Inside a robot's forearm this hollow shaft carries torque from a gear to a reducer, up to 42 N m at 3,000 rpm. Both have a splined socket: 20° involute, module 1, 62 teeth, centred on the flanks. The sockets' floors face each other 1,089 mm apart. From each floor, the teeth lie between 11 and 29 mm, and a plain 65.5 mm bore runs from 29 to 46 mm, where an O-ring of 4 mm cord on the shaft must hold the paste in. A second shaft, 36 mm thick, turns inside this one. It is steadied by a bearing in a rubber ring of 55.4 mm, squeezed into this shaft 536 mm from the gear socket's floor. At the reducer end it plugs into a 50 mm sleeve, which also turns inside this shaft, up to 26 mm from the reducer socket's floor. The forearm round it narrows to 86 mm. The shaft is fitted blind, and must not be forced lengthwise. 1,500 a year.

Speed matters more than torque here. A drawn C45 tube, 65 mm outside and 55 inside, whirls at about 8,800 rpm on its own over this length, well above 3,000, and so can also steady the shaft inside it. The 55 mm bore squeezes the rubber ring by 0.4 mm.

The tube is sawn to 1,088 mm, which leaves 0.5 mm at each socket floor, so the shaft floats. Only its ends are worked:

- a 5 mm nose of 59.3 mm, which finds the socket in the dark
- a hobbed spline from 5 to 29 mm, 64 mm over the tips, with a tapered start; it covers the socket's full 18 mm of teeth
- a neck of 59.3 mm up to 41 mm, where the hob runs out and the O-ring sits

Both splines are induction hardened against wear. Under the neck 2.15 mm of wall remain, and 42 N m cause only 4 MPa of shear there.

CAD program (CadQuery, mm):

```python
"""J4 shaft."""

import math
import cadquery as cq

LEAD_IN = 0.5
CONE_ANGLE = 30  # the long lead-in through a lip seal (ISO 6194) or into a spline
SPLINE_BACKLASH = 0.025

SPLINE_NOSE = 5
SPLINE_END = 29
SPLINE_NECK = 41
d, bore, length, module, count = 65, 55, 1088, 1, 62
tip_d = module * (count + 2)
neck = round(module * (count - 2.7), 1)


def polar(radius, angle):
    return (radius * math.cos(math.radians(angle)), radius * math.sin(math.radians(angle)))


def cone_length(small, large):
    return (large - small) / 2 / math.tan(math.radians(CONE_ANGLE))


def half_tooth(module, count, radius, backlash):
    """Half the angle, in degrees, of a 20 degree involute tooth at that radius."""
    pitch_r = module * count / 2
    base_r = pitch_r * math.cos(math.radians(20))
    unwound = [math.tan(a) - a for a in (math.acos(base_r / max(r, base_r)) for r in (pitch_r, radius))]
    return math.degrees((math.pi * module / 2 - backlash) / (2 * pitch_r) + unwound[0] - unwound[1])


def tooth_gaps(start, end):
    """What the hob takes out."""
    pitch_r = module * count / 2
    root_r, tip_r = pitch_r - 1.25 * module, pitch_r + 1.2 * module
    flank = [(r, half_tooth(module, count, r, SPLINE_BACKLASH)) for r in (root_r, pitch_r, tip_r)]
    left = [polar(r, a) for r, a in flank]
    right = [polar(r, 360 / count - a) for r, a in flank]
    groove = (
        cq.Workplane("XY", origin=(0, 0, start))
        .moveTo(*left[0])
        .threePointArc(left[1], left[2])
        .lineTo(*right[2])
        .threePointArc(right[1], right[0])
        .close()
        .extrude(end - start)
    )
    grooves = [groove.rotate((0, 0, 0), (0, 0, 1), 360 * k / count).val() for k in range(count)]
    return cq.Workplane(obj=cq.Compound.makeCompound(grooves))


# Each end has a nose that finds the socket, a spline with pointed teeth, and a neck in which the hob runs out.
end = [
    (bore / 2, LEAD_IN),
    (bore / 2 + LEAD_IN, 0),
    (neck / 2 - LEAD_IN, 0),
    (neck / 2, LEAD_IN),
    (neck / 2, SPLINE_NOSE),
    (tip_d / 2, SPLINE_NOSE + cone_length(neck, tip_d)),
    (tip_d / 2, SPLINE_END),
    (neck / 2, SPLINE_END),
    (neck / 2, SPLINE_NECK),
    (tip_d / 2, SPLINE_NECK),
    (d / 2, SPLINE_NECK + cone_length(tip_d, d)),
]

result = (
    cq.Workplane("XZ")
    .polyline(end + [(r, length - z) for r, z in reversed(end)])
    .close()
    .revolve(360, (0, 0, 0), (0, 1, 0))
    .cut(tooth_gaps(SPLINE_NOSE, SPLINE_END))
    .cut(tooth_gaps(length - SPLINE_END, length - SPLINE_NOSE))
)
```
